Twenty-eight magnets surround the stator of a small outer-rotor motor. This part holds them from outside and closes the magnetic path from each to the next.

With zero at the magnets' front edges, the magnets run back to 8.4 mm. They are 1.3 mm thick arcs, 5.8 mm wide, with outer faces on 65.1 mm diameter, and they are glued in. The rotor hub enters from the rear with a 65.06 mm register and has a shoulder at 10.4 mm; that joint is glued too. The whole rotor must pass through a 68 mm opening in the case and then spin beside it at 2,880 rpm. Peak torque is 2.02 N m. Indoor air, no grease.

Only the wall thickness is really open here, and the case opening limits it. At 1 mm the yoke is 67.1 mm across and clears the opening by 0.45 mm a side. At 1.25 mm only 0.2 mm would be left for run-out and for guiding the rotor in against the magnets' pull.

The price is saturation: I estimate about 2 T behind the magnets, above the 1.7 T usually advised, so the gap field needs a test. The field in the yoke is steady, so solid mild steel serves and sheets aren't needed.

The yoke is turned from S235 tube, inside and outside in one chucking, which keeps the thin wall even. It is 10.4 mm long: 8.4 mm over the magnets and 2 mm behind them for the hub's register. A 0.3 mm chamfer at the rear of the bore leads the hub in. Blackening protects the steel.

CAD program (CadQuery, mm):

```python
"""Rotor yoke."""

import cadquery as cq

LEAD = 0.3
STATOR_D = 62
AIR_GAP = 0.25
MAGNET_T = 1.3
YOKE_T = 1
YOKE_L = 10.4
YOKE_BORE = STATOR_D + 2 * (AIR_GAP + MAGNET_T)
ROTOR_D = YOKE_BORE + 2 * YOKE_T

yoke = (
    cq.Workplane("XY")
    .circle(ROTOR_D / 2)
    .circle(YOKE_BORE / 2)
    .extrude(YOKE_L)
    .faces(">Z")
    .edges(cq.selectors.RadiusNthSelector(0))
    .chamfer(LEAD)
)

result = yoke
```
